Design the pinion shaft that links the first two gear stages of a bicycle's electric shifter. Heights are from the face of its lower bearing boss. It runs in plastic holes, 2.1 mm wide and 3.1 mm deep, in that boss and in a facing one at 9.7 mm, whose hole flares to 2.9 mm at its mouth. It carries a brass wheel with a 3 mm bore, 2.28 mm thick and centred at 7.7 mm, and drives a 51-tooth wheel of module 0.4 and profile shift -0.4, which fills 0.3 to 2.2 mm at a centre distance of 12.2 mm. Torque reaches 107 N mm in a knock, speed 580 rpm, all in grease; we need 20,000 a year.

The centre distance leaves 2 × 12.2 / 0.4 − 51 = 10 teeth. So few would be undercut, so they get a profile shift of +0.4, which matches the wheel's −0.4 and keeps the centres.

The knock puts 107 / 2 = 53.5 N on a tooth, roughly 230 MPa at its root. C45 would bear that, but each of the ten teeth meshes 5.1 times as often as one of the wheel's and wears faster, so the pinion is of alloy steel, 42CrMo4, with the teeth cut directly on the shaft: a 3.3 mm root circle has no room for a bore.

The teeth are 2.5 mm long and overlap the 1.9 mm wheel at both ends, so the pinion's own end play, up to 0.35 mm as its 2.8 mm shoulder dips into the upper hole's flare, uncovers 0.05 mm of it at most. Above them the shaft is 3.08 mm across, thinner than the root circle, so the cutter runs out freely. There a knurl grips the brass wheel, pressed on flush with the seat's end.

Both journals are 2 mm across and 2.8 mm long.

The part in OpenSCAD (millimetres):

```openscad
// Fast pinion, upright along Z; the face of the lower bearing boss is at Z = -11.

$fn = 96;

KNURL = 0.08;
MOTOR_AT = [22.1, -4.5, -3.3];
FAST_STAGE = [0.4, 10];  // module, teeth
// the pinions' profile shift and shortened tips in modules; a tooth's thinning
SHIFT = 0.4;
TIP_CUT = 0.15;
BACKLASH = 0.04;
MIDDLE_Z = -10.7;
MIDDLE_T = 1.9;
WHEEL_T = 2.28;
JOURNAL_D = 2;
JOURNAL_L = 2.8;
PINION_TOP = -1.5;
LEAD_IN = 0.4;
EPS = 0.01;

function polar(r, angle) = r * [cos(angle), sin(angle)];

function involute(a) = tan(a) - a * PI / 180;

// Points of the arc from a through b to c.
function arc(a, b, c, steps = 12) =
    let (
        p = b - a,
        q = c - a,
        pp = p * p,
        qq = q * q,
        centre = a + [q.y * pp - p.y * qq, p.x * qq - q.x * pp] / (2 * cross(p, q)),
        u = a - centre,
        v = c - centre,
        start = atan2(u.y, u.x),
        sweep = atan2(cross(u, v), u * v)
    )
    [for (i = [0 : steps]) centre + polar(norm(u), start + sweep * i / steps)];

// Involute teeth from one level to another, one of them pointing along x.
module gear(mod, teeth, start, end, shift = 0) {
    pressure = 20;
    pitch = mod * teeth / 2;
    base = pitch * cos(pressure);
    tip = pitch + mod * (1 + shift);
    root = pitch - mod * (1.25 - shift);
    middle = (max(root, base) + tip) / 2;
    thickness = (PI / 2 + 2 * shift * tan(pressure) - BACKLASH / mod) / teeth;

    function half(r) =
        (thickness + involute(pressure) - involute(acos(min(1, base / r)))) * 180 / PI;

    teeth_outline = [
        for (k = [0 : teeth - 1])
            let (a = 360 * k / teeth)
            each concat(
                arc(polar(root, a - half(root)), polar(middle, a - half(middle)), polar(tip, a - half(tip))),
                arc(polar(tip, a + half(tip)), polar(middle, a + half(middle)), polar(root, a + half(root)))
            )
    ];

    translate([0, 0, start])
        linear_extrude(end - start)
            polygon(teeth_outline);
}

// From the upper journal down to the lower one.
function pinion_profile(stage, foot, top, bore, seat_top) =
    let (
        journal = JOURNAL_D / 2,
        plain = bore / 2 - 0.1,
        seat = (bore + KNURL) / 2,
        tip = stage[0] * (stage[1] / 2 + 1 + SHIFT - TIP_CUT),
        end = PINION_TOP + JOURNAL_L
    )
    [
        [journal - LEAD_IN, end], [journal, end - LEAD_IN], [journal, PINION_TOP],
        [plain, PINION_TOP], [plain, seat_top], [seat, seat_top], [seat, top],
        [tip, top], [tip, foot], [journal, foot], [journal, foot - JOURNAL_L]
    ];

module pinion(stage, foot, top, bore, seat_top) {
    profile = pinion_profile(stage, foot, top, bore, seat_top);
    high = profile[0].y;
    low = profile[len(profile) - 1].y;

    intersection() {
        rotate_extrude()
            polygon(concat([[0, high]], profile, [[0, low]]));
        gear(stage[0], stage[1], low - EPS, high + EPS, SHIFT);
    }
}

pinion(
    FAST_STAGE,
    foot = MIDDLE_Z - 0.2,
    top = MIDDLE_Z + MIDDLE_T + 0.4,
    bore = 3,
    seat_top = MOTOR_AT.z + WHEEL_T / 2
);
```
